- The repeated sheet of a stepper motor's stator stack, which is 22 mm high with its two end sheets.
- Rotor: 30.88 mm across, 50 teeth at 7.2°; air gap 0.06 mm. The stator has eight poles at 45° with six teeth each.
- Coils: 60 turns a pole, 0.48 mm over the enamel, laid through the slots by a 1.2 mm needle.
- Outline: within 56 mm square. Mounting screws with M4 nuts pass at the corners, on a 47.14 mm square.
- Tie screws: four M3 at (16, 23.8) mm from the axis, repeated every 90°. The stack should fit either way up.
- The field alternates at up to 833 Hz.
- The sheets must hold together for winding and handling.
- 8.4 million a year.

A field that alternates at 833 Hz calls for thin electrical steel, so the sheet is 0.5 mm M400-50A; 44, with the end sheets, make 22 mm. Over eight million a year justify a progressive die.

The bore is 31 mm. Gaps of 1.1 mm, 0.8 mm deep, leave teeth 0.85 mm wide, 0.43 of the pitch. Each pole is 5.5 mm wide and the yoke behind the slots 3.6 mm. The slots open by 1.6 mm, enough for the 1.2 mm needle.

Twelve half-sheared pegs, 1.5 mm across and 0.25 mm high, press into pits in the next sheet, 0.02 mm tight. Four are in the yoke and one in each pole, so the poles can't fan out.

There are eight 3.4 mm screw holes, four of them mirrored, which lets the stack go in either way up. The corners are notched 9 mm deep for the nuts. A 0.15 mm notch in the middle of each side hides the step where two punches meet.

The part in CadQuery (millimetres):

```python
"""Stator lamination."""

from math import cos, radians, sin, tan
import cadquery as cq

BODY, SIDE_W, CORNER_R, NOTCH_R = 56.0, 38.0, 1.5, 3.0
SHEET_T = 0.5
SEAM_W, SEAM_RAMP, SEAM_DEPTH = 1.0, 0.5, 0.15  # mismatch notch in the middle of each side of the stack
TIE_X = -16.0
TIE_Y = -23.8
TIE_HOLE = 3.4
BORE = 31.0
POLES, POLE_TEETH, ROTOR_TEETH = 8, 6, 50
TOOTH_PITCH = 360 / ROTOR_TEETH
TOOTH_GAP = 1.1
TOOTH_R = 0.25
STATOR_TOOTH_H = 0.8
HALF_POLE = 180 / POLES
POLE_W, POLE_NECK, SHOE_SLOPE = 5.5, 17.4, 28
SLOT_BACK, SLOT_CHORD, SLOT_MOUTH, SLOT_R = 24.4, 25.2, 1.6, 0.5
PEG_D, PEG_H, PEG_FIT = 1.5, 0.25, 0.02  # half-sheared pegs interlock the sheets
YOKE_PEG, POLE_PEG_R = (25.4, 11.0), 19.5


def slope(degrees):
    return tan(radians(degrees))


def polar(r, degrees):
    return (r * cos(radians(degrees)), r * sin(radians(degrees)))


def turned(x, y, degrees):
    c, s = polar(1, degrees)
    return x * c - y * s, x * s + y * c


TIES = [turned(TIE_X, TIE_Y, 90 * k) for k in range(4)]
STATOR_HOLES = TIES + [(-x, y) for x, y in TIES]  # eight, so that the stack fits either way up
STATOR_PEGS = [turned(*YOKE_PEG, 90 * k) for k in range(4)] + [polar(POLE_PEG_R, 360 / POLES * k) for k in range(POLES)]
ON_BASE = (True, True, False)


def notched():
    """The body: a square with its corners notched for the mounting bolts."""

    def at_side(edge):
        c = edge.Center()
        return max(abs(c.x), abs(c.y)) > BODY / 2 - 0.01

    return (
        cq.Workplane("XY")
        .box(BODY, SIDE_W, SHEET_T, centered=ON_BASE)
        .union(cq.Workplane("XY").box(SIDE_W, BODY, SHEET_T, centered=ON_BASE))
        .edges("|Z")
        .filter(lambda e: not at_side(e))
        .fillet(NOTCH_R)
        .edges("|Z")
        .filter(at_side)
        .fillet(CORNER_R)
    )


def slot_corners(mouth=SLOT_MOUTH, reach=BORE / 2 - 1):
    """A winding slot about +x, from its mouth round to its mouth."""
    side = POLE_W / 2
    neck = turned(POLE_NECK, side, -HALF_POLE)
    lip = (neck[0] + (neck[1] + mouth / 2) * slope(SHOE_SLOPE - HALF_POLE), -mouth / 2)
    chord = (SLOT_CHORD - SLOT_BACK * cos(radians(HALF_POLE))) / sin(radians(HALF_POLE))
    half = [(reach, -mouth / 2), lip, neck, turned(SLOT_BACK, side, -HALF_POLE), turned(SLOT_BACK, chord, -HALF_POLE)]
    return half + [(x, -y) for x, y in reversed(half)]


def tooth_gap_angles():
    return [360 / POLES * pole + TOOTH_PITCH * (k - (POLE_TEETH - 2) / 2) for pole in range(POLES) for k in range(POLE_TEETH - 1)]


def stator_sheet():
    s, ramp = SEAM_W / 2, SEAM_W / 2 + SEAM_RAMP
    seam = (
        cq.Workplane("XY")
        .polyline([(0, ramp), (-SEAM_DEPTH, s), (-SEAM_DEPTH, -s), (0, -ramp)])
        .close()
        .extrude(SHEET_T)
        .val()
    )
    slot = (
        cq.Workplane("XY")
        .polyline(slot_corners())
        .close()
        .extrude(SHEET_T)
        .edges("|Z")
        .filter(lambda e: abs(e.Center().y) > SLOT_MOUTH)
        .fillet(SLOT_R)
        .val()
    )
    gap = (
        cq.Workplane("XY")
        .box(2 * STATOR_TOOTH_H, TOOTH_GAP, SHEET_T, centered=ON_BASE)
        .edges("|Z")
        .fillet(TOOTH_R)
        .translate((BORE / 2, 0, 0))
        .val()
    )
    seams = cq.Workplane("XY").polarArray(BODY / 2, 0, 360, 4).eachpoint(lambda loc: seam.moved(loc))
    slots = cq.Workplane("XY").polarArray(0, HALF_POLE, 360, POLES).eachpoint(lambda loc: slot.moved(loc))
    gaps = cq.Workplane("XY").newObject(
        [gap.moved(cq.Location((0, 0, 0), (0, 0, 1), a)) for a in tooth_gap_angles()]
    )
    return (
        notched()
        .cut(seams)
        .cut(cq.Workplane("XY").circle(BORE / 2).extrude(SHEET_T))
        .cut(slots)
        .cut(gaps)
        .cut(cq.Workplane("XY").pushPoints(STATOR_HOLES).circle(TIE_HOLE / 2).extrude(SHEET_T))
    )


pegs = cq.Workplane("XY", origin=(0, 0, SHEET_T)).pushPoints(STATOR_PEGS).circle(PEG_D / 2).extrude(PEG_H)
sockets = cq.Workplane("XY").pushPoints(STATOR_PEGS).circle((PEG_D - PEG_FIT) / 2).extrude(PEG_H)

result = stator_sheet().union(pegs).cut(sockets)
```
